Each pod of our toy quadcopter is open underneath, and the motor needs a cover that also stops it dropping out.

Datum: the rotor axis, z = 0 on the pod's flat underside, x outward. The opening is two circles, radius 6.75 at x −11.6 and 7.55 at x 0, joined by nearly straight sides that dip 0.5 mm inward at their middle. Pilots for 1.4 mm tapping screws are at (−8, ±8.8). The motor, 7 mm across, stands at x −11.08 and ends at z −10.8, with two 0.7 mm leads leaving its end at (−12.7, ±1.7). The rotor shaft ends at z −4. A guard collar lies against the flat from x −2 outward, with a 15.4 mm bore round the rotor axis. The floor is at z −44.

At a 15 g landing the motor pushes down with 0.5 N. It gives off about 1 W in hover, and the rotor's downwash reaches the pod through the arm. 400,000 a year.

Half a newton asks for little strength, so mass and knocks decide: polypropylene, injection moulded, with a 0.7 mm wall.

The cup follows the opening, a barrel round the motor and a skirt round the shaft, and enters it with 0.15 mm to spare. Below the shaft the skirt slants in toward the motor, and the whole ends in a rounded foot at z −24.8, well above the floor.

A 1 mm rib inside stops 0.25 mm under the motor's end. The motor can't slip out of its socket, yet the cup never presses on it. The rib's end lies between the two leads.

The watt of heat needs a way out. Two slots, 8.5 × 1.8 mm, open the slanting skirt, so that downwash passes the motor and leaves there.

Two 2 mm thick ears take the screws. They reach along the pod's flat to 0.3 mm from the guard's collar, so a knock goes into the flat and not only into the screws.

CAD program (CadQuery, mm):

```python
"""Motor cup. Heights are above the floor, so the pod's flat is at z = 44; the rotor axis is at x = y = 0."""

import math
import cadquery as cq

POD_FLOOR = 44
CUP_WALL = 0.7
CLEAR = 1.6
EAR = 2
MODULE = 0.4
GEAR_TEETH = 47
PINION_TEETH = 8
GEAR_SHIFT = -0.3
PINION_SHIFT = 0.45
MESH = MODULE * ((GEAR_TEETH + PINION_TEETH) / 2 + GEAR_SHIFT + PINION_SHIFT) + 0.02
MOTOR_L = 21
MOTOR_Z = 54.2
CUP = [(45.5, -11.6, 6.6, 0, 7.4), (43, -11.6, 6.6, 0, 7.4), (40, -11.7, 6.4, -0.1, 7.2), (19.2, -12.9, 4.7, -11.4, 4.2)]
CUP_EARS = [(-8, 8.8), (-8, -8.8)]
COLLAR_END = -2


def level(z, x=0):
    return cq.Workplane("XY", origin=(x, 0, z))


def cup_section(z, x0, r0, x1, r1, inset=0):
    """The motor's barrel and the skirt round the shaft, which meet in a shallow crease."""
    x1 -= inset / 4  # the skirt slants, and keeps its wall
    sin = (r0 - r1) / (x1 - x0)
    cos, r0, r1 = math.sqrt(1 - sin * sin), r0 - inset, r1 - inset
    ax, ay = x0 + r0 * sin, r0 * cos
    bx, by = x1 + r1 * sin, r1 * cos
    cx, cy = (ax + bx) / 2, (ay + by) / 2 - 0.04 * (x1 - x0)
    return (
        level(z)
        .moveTo(ax, ay)
        .threePointArc((x0 - r0, 0), (ax, -ay))
        .lineTo(cx, -cy)
        .lineTo(bx, -by)
        .threePointArc((x1 + r1, 0), (bx, by))
        .lineTo(cx, cy)
        .close()
        .val()
    )


def cup_body(inset):
    """The cup, `inset` under its skin, with a rounded foot."""
    *rows, (foot, *last) = CUP
    bend = 2
    arc = [(foot + bend - (bend - inset) * math.sin(t), bend - (bend - inset) * math.cos(t)) for t in map(math.radians, (0, 30, 60, 90))]
    sections = [cup_section(*row, inset) for row in rows] + [cup_section(z, *last, step) for z, step in arc]
    return cq.Workplane(obj=cq.Solid.makeLoft(sections, True))


# keeps the motor up in its socket
rib = (
    level(CUP[-1][0], -MESH - 5.3)
    .rect(7.4, 1)
    .extrude(MOTOR_Z - MOTOR_L - 0.25 - CUP[-1][0], taper=0.5)
)

# Its ears reach on to the pod's flat, which takes a knock
x, y = CUP_EARS[0]
x0, x1 = x - 2, COLLAR_END - 0.3
ears = (
    level(POD_FLOOR - EAR, (x0 + x1) / 2)
    .rect(x1 - x0, 2 * (y + 2))
    .extrude(EAR)
    .edges("|Z")
    .fillet(1.9)
)
screws = level(POD_FLOOR - EAR).pushPoints(CUP_EARS).circle(CLEAR / 2).extrude(EAR)

# The downwash enters the arm's vents, passes the motor and leaves under the skirt
vents = (
    level(CUP[-1][0], -1)
    .rarray(1, 3.2, 1, 2)
    .rect(8.5, 1.8)
    .extrude(POD_FLOOR - EAR - 1 - CUP[-1][0])
    .edges("|Z")
    .fillet(0.8)
)

result = (
    cup_body(0)
    .union(ears)
    .cut(cup_body(CUP_WALL).cut(rib))
    .cut(screws)
    .cut(vents)
)
```
